Design the front half of a toy robot's right shoulder, a round armour shell parted through the shoulder axis. "Out" is measured from the robot's middle plane, heights from the axis.

The torso wall lies 38.0 to 39.5 out and has an 11.25 hole for the arm's pivot. It closes round the pivot from front and back, and must keep the arm in. Above the hole, a notch reaches to 17 from the axis; its flanks must stop a forced arm. Inside, a rubber hexagon, 10.6 across flats, from 29.5 to 36 out, turns the arm; behind it a 6.5 nose with wires reaches 40.6.

The arm tube ends in a 24 mm ball, 60.5 out and 2.3 low. The ball doesn't turn: it is cemented into the back half, where a key sets the tube's angle. The tube itself, 15.2 thick, leaves outward at 51° below level. A smoked window, lit from the back half, belongs in your face. No screws may show in front.

The hand may be pushed down with 30 N, 63 ahead of the axis and 82 out. 100,000 a year.

The torso closes round the pivot, so the pivot can be moulded on and needs no fastener. This half carries half of an 11 mm journal and, inside the wall, half of a 15 mm flange, 0.25 clear of it. Together the two halves see 30 × (82 - 38) / 112 = 12 MPa there, low for ABS.

A forced arm puts 30 × 63 = 1,890 N mm on its stop. A rib reaches 16 from the axis into the torso's notch. It stands on the shoulder's inner face along its whole length, so it is loaded in shear and hardly bent.

The flange is bored as a hexagon of 10.4, which squeezes the rubber. Half a spherical seat, 24.2 across, closes over the ball, and a round opening lets the tube out.

The shell is 1.5 thick. Two posts, above and below the axis, take tapping screws from behind, with noses that locate the back half. The window is a plain opening, and its insert is cemented in from inside.

The part in CadQuery (millimetres):

```python
"""Right shoulder front."""

import math
import cadquery as cq

WALL = 1.5
DRAFT = 1
PLAY = 0.25  # between moving mouldings
BEVEL = 0.8  # raised panels have a bevel for their blend
PILOT_D, BOSS_D = 1.85, 4.8
SPIGOT_D, SPIGOT_H = 3.8, 1.2
STOP_KEY = (2.5, 16)
CHEST_X = 39.5
TRUNNION_D = 11
SHOULDER_X, SHOULDER_DIP, SHOULDER_RISE = 40.1, 11, 1.7
SHOULDER_PROFILE = [(0, -8), (21.8, -8), (22.3, 16.5, 5), (18.3, 19.2), (12.6, 23.3), (0, 23.3)]
SHOULDER_RING = [(0, 15), (18.4, 15), (18.2, 20.8, 1.2), (12.9, 24), (0, 24)]
SHOULDER_RIDGES = [[(46.5, 16.5), (55, 15.5), (55.5, 30), (47, 30)], [(43.4, -15), (51.5, -15.5), (52.5, -32), (43.2, -32)]]
INSERT = [(43.3, 13.8, 3), (43.3, -5), (47.8, -9.3, 1), (52.5, -6), (57.3, 9.5, 4), (53.5, 14.5, 3.5)]
INSERT_FRAME = [(42, 15.8, 3), (42, -6.2), (47.8, -11.8, 2), (54, -7), (59.3, 10, 5), (54.5, 16.3, 4)]
SHOULDER_SCREWS = [(47.1, 17.7), (47.1, -16)]
BALL_T = 20.8
BALL_D = 24
TUBE_D = 15.2
LEVER_NOSE_D = 6.5
BUSH_HEX, BUSH_X = 10.4, (29.5, 36)
WRIST, WRIST_YAW, WRIST_PITCH = (-75.5, -17.5, -26), -8.5, 25


def oblong(u0, u1, v0, v1):
    return [(u0, v0), (u1, v0), (u1, v1), (u0, v1)]


def grown(corners, by):
    """The outline, moved outward all round."""
    points = [cq.Vector(c[0], c[1]) for c in corners]
    turn = math.copysign(1, sum(a.cross(b).z for a, b in zip(points, points[1:] + points[:1])))
    out = []
    for k, corner in enumerate(corners):
        a = (points[k] - points[k - 1]).normalized()
        b = (points[(k + 1) % len(points)] - points[k]).normalized()
        p = points[k] + cq.Vector(a.y + b.y, -a.x - b.x) * (turn * by / (1 + a.dot(b)))
        radius = corner[2] if len(corner) > 2 else 0
        out.append((p.x, p.y, radius and max(radius + by * turn * math.copysign(1, a.cross(b).z), 0.1)))
    return out


def outline(workplane, corners):
    """Lines through the corners (u, v) or (u, v, radius) and arcs at the rounded ones, as a closed wire."""
    points = [cq.Vector(c[0], c[1]) for c in corners]
    for k, (p, corner) in enumerate(zip(points, corners)):
        radius = corner[2] if len(corner) > 2 else 0
        a = (points[k - 1] - p).normalized()
        b = (points[(k + 1) % len(points)] - p).normalized()
        half = a.getAngle(b) / 2
        cut = radius / math.tan(half)
        start = p + a * cut
        workplane = workplane.lineTo(start.x, start.y) if k else workplane.moveTo(start.x, start.y)
        if radius:
            middle = p + (a + b).normalized() * (radius / math.sin(half) - radius)
            end = p + b * cut
            workplane = workplane.threePointArc((middle.x, middle.y), (end.x, end.y))
    return workplane.close()


def prism(corners, start, end, draft=DRAFT):
    """An outline drawn at y = start and extruded to y = end. It narrows by the draft on its way."""
    return outline(cq.Workplane("XZ", origin=(0, start, 0)), corners).extrude(start - end, taper=draft)


def rod(at, d, start, end, draft=0.5):
    """A round pin or hole along y, d across at start, with draft like a prism."""
    length = abs(end - start)
    cone = cq.Solid.makeCone(
        d / 2,
        d / 2 - length * math.tan(math.radians(draft)),
        length,
        cq.Vector(at[0], start, at[1]),
        cq.Vector(0, math.copysign(1, end - start), 0),
    )
    return cq.Workplane(obj=cone)


def turned(profile, grow=0):
    """A profile of corners (r, x) or (r, x, radius), revolved about x. Its seam lies in the back half."""
    ring = [(r * bool(c[0]), h, radius) for c, (r, h, radius) in zip(profile, grown(profile, grow))]
    return outline(cq.Workplane("YX"), ring).revolve(360, (0, 0, 0), (0, 1, 0))


def pilot(at, depth):
    return rod(at, PILOT_D + 0.05, 2, -depth)


def screw_post(at):
    """The tube that takes a tapping screw. It runs up to the shell's inner face."""
    return rod(at, BOSS_D, 0, -40, -0.5).cut(pilot(at, 41))


def spigot(at):
    """A post's nose, which locates the other half."""
    return rod(at, SPIGOT_D, -0.5, SPIGOT_H).cut(pilot(at, 1))


def stencil(corners, rise, base=-3):
    """An outline, drawn out along y, whose wall leans over into a bevel where it comes through a skin."""
    def ring(grow, level):
        points = [cq.Vector(u, v) for u, v, _ in grown(corners, grow)]
        edges = []
        for a, b in zip(points, points[1:] + points[:1]):
            along = [a + (b - a) * (k / 4) for k in range(5)]
            edges.append(cq.Edge.makeSpline([cq.Vector(p.x, -level(p.y), p.y) for p in along], parameters=list(range(5))))
        return edges

    rings = [
        ring(0.5, lambda z: base),
        ring(0, lambda z: max(rise(z) - BEVEL - 0.3, base + 1.5)),
        ring(-BEVEL - 0.2, lambda z: max(rise(z) + 0.15, base + 2.8)),
        ring(-BEVEL - 0.5, lambda z: 42),
    ]
    walls = [cq.Face.makeRuledSurface(a, b) for low, high in zip(rings, rings[1:]) for a, b in zip(low, high)]
    ends = [cq.Face.makeFromWires(cq.Wire.assembleEdges(edges)) for edges in (rings[0], rings[-1])]
    return cq.Workplane(obj=cq.Solid.makeSolid(cq.Shell.makeShell(ends + walls)))


def tilted(body):
    """From the shoulder's own axis to its place on the chest."""
    return body.rotate((0, 0, 0), (0, 1, 0), SHOULDER_DIP).translate((SHOULDER_X, 0, SHOULDER_RISE))


def shoulder_skin(grow=0):
    return tilted(turned(SHOULDER_PROFILE, grow))


dip = math.radians(SHOULDER_DIP)
BALL = (SHOULDER_X + BALL_T * math.cos(dip), 0, SHOULDER_RISE - BALL_T * math.sin(dip))
bounds = oblong(SHOULDER_X, 80, -40, 40)

# The left shoulder's front half: skin, ring and raised panels
half = shoulder_skin().union(tilted(turned(SHOULDER_RING)))
frame = prism(grown(INSERT_FRAME, 45 * math.tan(math.radians(DRAFT)) - 0.3), 3, -42)
half = half.union(shoulder_skin(0.8).intersect(frame))
for ridge in SHOULDER_RIDGES:
    half = half.union(shoulder_skin(1.7).intersect(stencil(ridge, lambda z: math.sqrt(max(24 ** 2 - z ** 2, 0)))))
half = half.intersect(prism(bounds, 0, -30))

# Trunnion and stop key
r, wall = TRUNNION_D / 2, CHEST_X - WALL - PLAY
trunnion = turned([(0, BUSH_X[0]), (r + 1.6, BUSH_X[0]), (r + 2, BUSH_X[0] + 0.4), (r + 2, wall - 0.05), (r, wall), (r, SHOULDER_X + 1), (0, SHOULDER_X + 1)])
half = half.union(trunnion.intersect(cq.Workplane("XZ").rect(200, 200).extrude(50)))
half = half.union(prism(oblong(wall - 0.2, SHOULDER_X + 0.6, r - 1.5, STOP_KEY[1]), 0, -STOP_KEY[0]))

# The room inside, around the screw posts
room = shoulder_skin(-WALL).intersect(prism(grown(bounds, -WALL), 1, -30))
for at in SHOULDER_SCREWS:
    room = room.cut(screw_post(at))
half = half.cut(room)

# The ball's seat
half = half.cut(cq.Workplane(cq.Plane(BALL, (-1, 0, 0.3), (0, 1, 0))).sphere(BALL_D / 2 + 0.1))

# The way out for the tube, from the ball to the elbow, where the forearm's axis meets the shoulder's seam
yaw, pitch = math.radians(WRIST_YAW), math.radians(WRIST_PITCH)
elbow_x = -(WRIST[0] + WRIST[1] * math.tan(yaw))
elbow_z = WRIST[2] - WRIST[1] * math.tan(pitch) / math.cos(yaw)
way = (elbow_x - BALL[0], 0, elbow_z - BALL[2])
half = half.cut(cq.Workplane(cq.Plane(BALL, (0, 1, 0), way)).circle(TUBE_D / 2 + 0.15).extrude(20))

# The sockets for the arm lever's bush and nose
half = half.cut(
    cq.Workplane("ZY", origin=(BUSH_X[1] + 0.2, 0, 0))
    .polygon(6, 2 * BUSH_HEX / math.sqrt(3))
    .extrude(BUSH_X[1] - BUSH_X[0] + 0.7)
)
half = half.cut(
    cq.Workplane("YZ", origin=(BUSH_X[1], 0, 0))
    .circle((LEVER_NOSE_D + PLAY) / 2)
    .extrude(SHOULDER_X + 3 - BUSH_X[1])
)

for at in SHOULDER_SCREWS:
    half = half.union(spigot(at))

# The insert's window, which widens outward
half = half.cut(prism(grown(INSERT, 20 * math.tan(math.radians(0.5))), -30, -10, 0.5))

result = half.mirror("YZ")
```
